When a toy robot's spinning torso is held fast, its drive must slip at about 10 mN·m and take up again by itself; this is the driving half of that clutch. It sits on an upright knurled shaft, 2.5 mm thick up to 16 mm above a 4.8 mm collar and 2.0 mm beyond. The driven half is a nylon disc whose lower face lies 16.5 mm above that collar, pressed down with 2.2 N. It has eight radial V-grooves, 0.7 mm deep with flanks at 35° to the face, between radii of 3.1 and 5.5 mm. The shaft turns at about 108 rpm.

The slip torque follows from the groove angle: 2.2 N × 4.3 mm mean radius × tan(35° + 11° of friction) is about 10 mN·m. So this disc carries eight matching teeth, from 3.3 to 5.3 mm radius.

Their tips are cut flat, which leaves them 0.6 mm high in the 0.7 mm grooves. The flanks then carry the load and the tips never touch bottom. Acetal slides well on the nylon disc.

The toothed disc is 11.2 mm across and 1.5 mm thick. Below it a slim hub, about 4.8 mm thick and 15 mm long, reaches down to the shaft's collar. Pressing it home against that collar sets the height of the toothed face without a gauge or a spacer, and gives the 2.42 mm bore a long grip on the knurl. The teeth point along the bore, so a plain two-part mould forms everything.

The part in build123d (millimetres):

```python
"""Clutch driver. Its toothed face is z = 0; its hub stands on the shaft's collar."""

import math
from build123d import *

def both(half):
    """An outline from its half at +x."""
    return [*half, *((-x, *rest) for x, *rest in reversed(half) if x)]


def slope(angle):
    return math.tan(math.radians(angle))


play = 0.1
grip = 0.08
lead = 0.3  # lead-in chamfers
bush_top = 47
waist_d = 2.5
waist_collar_d = 4.8
clutch_y = 64.5
clutch_teeth = 8
clutch_tooth = 0.7
clutch_flank = 35
driver_r = 5.6
driver_t = 1.5


def outline(points, inset=0):
    """A face through corners (x, y) or (x, y, radius), with every edge moved inward by inset."""
    corners = [Vector(p[0], p[1]) for p in points]
    around = list(zip(corners[-1:] + corners, corners, corners[1:] + corners[:1]))
    if sum(a.cross(b).Z for a, b, _ in around) < 0:
        return outline(points[::-1], inset)
    turns = []
    for (a, b, c), point in zip(around, points):
        into, out = (b - a).normalized(), (c - b).normalized()
        inward = Vector(0, 0, 1).cross(into + out)
        corner = b + inward * (inset / (1 + into.dot(out)))
        bend = math.atan2(into.cross(out).Z, into.dot(out))
        r = max(point[2] - inset * math.copysign(1, bend), 0) if point[2:] and point[2] else 0
        leg, rise = r * math.tan(abs(bend) / 2), r / math.cos(bend / 2) - r
        turns.append((corner - into * leg, corner + inward.normalized() * math.copysign(rise, bend), corner + out * leg))
    edges = []
    for (start, middle, end), following in zip(turns, turns[1:] + turns[:1]):
        if (end - start).length > 1e-6:
            edges.append(Edge.make_three_point_arc(start, middle, end))
        if (following[0] - end).length > 1e-6:
            edges.append(Edge.make_line(end, following[0]))
    return Face(Wire(edges))


def prism(points, z0, z1, lean=0, inset=0):
    """The outline at z0, drawn to z1; it narrows on the way by the angle lean, or widens if that is negative."""
    if lean < 0:
        return prism(points, z1, z0, -lean, inset + abs(z1 - z0) * slope(lean))
    with BuildPart() as drawn:
        extrude(outline(points, inset), amount=abs(z1 - z0), taper=lean)
    return (drawn.part if z1 > z0 else drawn.part.mirror(Plane.XY)).moved(Pos(0, 0, z0))


def upright(profile):
    """A body of revolution about z from its outline (radius, z)."""
    with BuildPart() as body:
        revolve(Plane.XZ * outline(profile), Axis.Z)
    return body.part


def bore(d, z0, z1):
    """A bore with a lead-in at both ends."""
    r, c = d / 2, lead - 0.1
    return upright([(0, z0), (r + c, z0), (r, z0 + lead), (r, z1 - lead), (r + c, z1), (0, z1)])


driver_foot = bush_top + 1


def clutch_vee(r0, r1, land):
    """A radial tooth or groove with sloping flanks; land is half the width of its flat tip."""
    foot = (clutch_tooth + play) / slope(clutch_flank)
    return Plane.YZ * prism(both([(foot, -play), (land, clutch_tooth - land * slope(clutch_flank))]), r0, r1)


bottom, hub = driver_foot - clutch_y, waist_collar_d / 2
with BuildPart() as disc:
    add(upright([(0, bottom), (hub - 0.1, bottom), (hub + 0.1, -driver_t, 0.5), (driver_r, -driver_t), (driver_r, 0), (0, 0)]))
    with PolarLocations(0, clutch_teeth):
        add(clutch_vee(3.3, driver_r - 0.3, 0.15))
    add(bore(waist_d - grip, bottom, 0), mode=Mode.SUBTRACT)

result = disc.part
```
